Design the housing between the fourth and fifth axes of a robot arm. All distances are from the wrist centre, where the axes cross.

- Rear: a reducer's face at 215, fourteen M10 screws on 90, with a 47 spigot 4 long.
- Through the neck: a shaft in two bearings 30 x 47 x 9, one against that spigot, the other ending 68 behind the centre.
- Left: the fifth axis' reducer at 70, ten M10 screws on 112, spigot 84.
- Right: a bearing 45 x 68 x 12 from 41 to 53, and a lip seal 68 x 8 out to 62.
- Inside: two mitre gears, 79 across, one fitted from the front.
- Top: an 8 mm hole for the gauge that sets each axis to zero, 205 behind the centre for the fourth and 40 left of it for the fifth.

A frame swings ±125° round it. Its cheeks are at 74 left and 66 right, and its head passes 76 away. Folded, it comes within 50 of the neck's axis, from 65 to 135 behind the centre. The fifth axis peaks at 2,600 N m. The gears run in grease that must be changeable. 100 a year.

A hollow neck running into a hollow drum is a casting's shape, and at 100 a year that means sand with one core. I choose ductile iron because the neck must be slim and still stiff.

The neck narrows from 118 across at the reducer to about 90. There its cored bore is 53, and the full 2,600 N m in bending gives 2,600,000 / 63,000 = 41 MPa. The bore is cored wider than the bearings between their seats, so only the two ends are machined to 47.

The drum is 144 across and runs from 62 right to 70 left, which leaves 4 mm to each cheek and 4 to the head. It is bored from both sides for the reducer and the support bearing. A 90 mm mouth at the front lets the mitre gear in and is closed with a cap. Filler and drain plugs sit in spot faces 4 deep, flush with the drum, so the frame swings past them.

CAD program (CadQuery, mm):

```python
"""Wrist body."""

import cadquery as cq

GAUGE_D, GAUGE_DEPTH = 8, 6
NECK_ROOT_X = -215
HUB_R, HUB_Y, HUB_MOUTH, HUB_ROOM, HUB_CAP_X, NECK_SEAT_X = 72, (-62, 70), 90, 84, 46, -68
NECK_SHAPE = [(NECK_ROOT_X, 59), (-190, 55), (-150, 48), (-110, 45), (-70, 47), (-30, 54)]  # x, radius
CARTRIDGE_NOSE = -41
NECK_RING = (90, 14, 10)
HUB_RING = (112, 10, 10)
BIG_MITRE_HUB, BIG_MITRE_BACK = 44, 66  # bought bevel gears
PITCH = {10: 1.5}
BEARINGS = {"6906": (30, 47, 9), "6909": (45, 68, 12)}
PRESS = 0.02
GLUE = 0.02
LEAD_IN = 1
GREASE_COLLAR, GREASE_THREAD, GREASE_PITCH = (12, 4), 7, 1  # screw plug DIN 908 M8 x 1, its sealing ring drawn as part of the collar
ALONG_X, AXIS_5 = "YZ", "ZX"


def facing(origin, normal):
    """A work plane; its x runs along X, or along Y on a plane that looks along X."""
    return cq.Workplane(cq.Plane(origin, (0, 1, 0) if normal[0] else (1, 0, 0), normal))


def disc(d, z0, z1, on):
    """A cylinder from z0 to z1 above a plane."""
    return cq.Workplane(on).workplane(offset=z0).circle(d / 2).extrude(z1 - z0)


def bearing_seat(name):
    """One ring of a bearing is pressed, so that it keeps its play; the other slides in and is set with retaining compound."""
    return BEARINGS[name][1] + (-PRESS if name == "6909" else GLUE)


def tapped(face, screw, depth, pitch):
    """Threads to a depth below the plane, with the core drilled deeper."""
    thread = face.circle(screw / 2).extrude(-depth)
    core = face.circle((screw - pitch) / 2).extrude(-depth - 3 * pitch)
    return thread.union(core)


def gauge_hole(at):
    return facing(at, (0, 0, 1)).circle(GAUGE_D / 2).extrude(-GAUGE_DEPTH)


def grease_way(at, depth):
    """The seat of a grease plug, and the passage behind it."""
    face = facing(at, (0, 0, 1))
    collar_d, sink = GREASE_COLLAR
    return (
        tapped(face, 8, sink + GREASE_THREAD + 2, GREASE_PITCH)
        .union(face.circle((collar_d + 2) / 2).extrude(-sink))
        .union(face.circle(5 / 2).extrude(-depth))
    )


NECK_ROOM, NECK_RELIEF, HUB_ROOM_DEPTH = 41, (53, -190, -90), 42  # the neck is cored wider between its bearing seats


def body_outside():
    neck = (
        cq.Workplane("XY")
        .moveTo(*NECK_SHAPE[0])
        .spline(NECK_SHAPE[1:], includeCurrent=True)
        .lineTo(NECK_SHAPE[-1][0], 0)
        .lineTo(NECK_ROOT_X, 0)
        .close()
        .revolve(360, (0, 0, 0), (1, 0, 0))
    )
    return neck.union(disc(2 * HUB_R, *HUB_Y, AXIS_5))


def body_room():
    return (
        disc(NECK_ROOM, NECK_ROOT_X - 40, 0, ALONG_X)
        .union(disc(*NECK_RELIEF, ALONG_X))
        .union(disc(HUB_ROOM, -BIG_MITRE_BACK + 14, HUB_R + 40, ALONG_X))
        .union(disc(BIG_MITRE_HUB + 8, -BIG_MITRE_BACK + 2, 0, ALONG_X))
        .union(disc(HUB_ROOM - 5, 0, HUB_Y[1] + 40, AXIS_5))
        .union(disc(60, 0, HUB_Y[0] - 40, AXIS_5))
    )


def make_wrist_body():
    body = (
        body_outside()
        .cut(body_room())
        .cut(disc(bearing_seat("6906"), NECK_ROOT_X, NECK_SEAT_X + 0.3, ALONG_X))
        .cut(disc(BIG_MITRE_HUB + 1, NECK_SEAT_X, -40, ALONG_X))
        .cut(disc(HUB_MOUTH, HUB_CAP_X, HUB_R + 1, ALONG_X))
        .cut(disc(HUB_ROOM, HUB_Y[1] - HUB_ROOM_DEPTH, HUB_Y[1], AXIS_5))
        .cut(disc(bearing_seat("6909"), HUB_Y[0], CARTRIDGE_NOSE, AXIS_5))
    )

    # the chamfers that take the bearings into their bores
    body = body.faces("<X").edges(cq.selectors.RadiusNthSelector(0)).chamfer(LEAD_IN)
    body = body.faces("<Y").edges(cq.selectors.RadiusNthSelector(0)).chamfer(LEAD_IN)

    neck_bolts = facing((NECK_ROOT_X, 0, 0), (-1, 0, 0)).polarArray(NECK_RING[0] / 2, 0, 360, NECK_RING[1])
    hub_bolts = facing((0, HUB_Y[1], 0), (0, 1, 0)).polarArray(HUB_RING[0] / 2, 18, 360, HUB_RING[1])
    filler = grease_way((0, -30, HUB_R), HUB_R - 28)
    drain = filler.mirror("XY")
    return (
        body.cut(tapped(neck_bolts, 10, 18, PITCH[10]))
        .cut(tapped(hub_bolts, 10, 17, PITCH[10]))
        .cut(gauge_hole((NECK_ROOT_X + 10, 0, NECK_SHAPE[0][1] - 1)))
        .cut(gauge_hole((0, 40, HUB_R)))
        .cut(filler)
        .cut(drain)
    )


result = make_wrist_body()
```
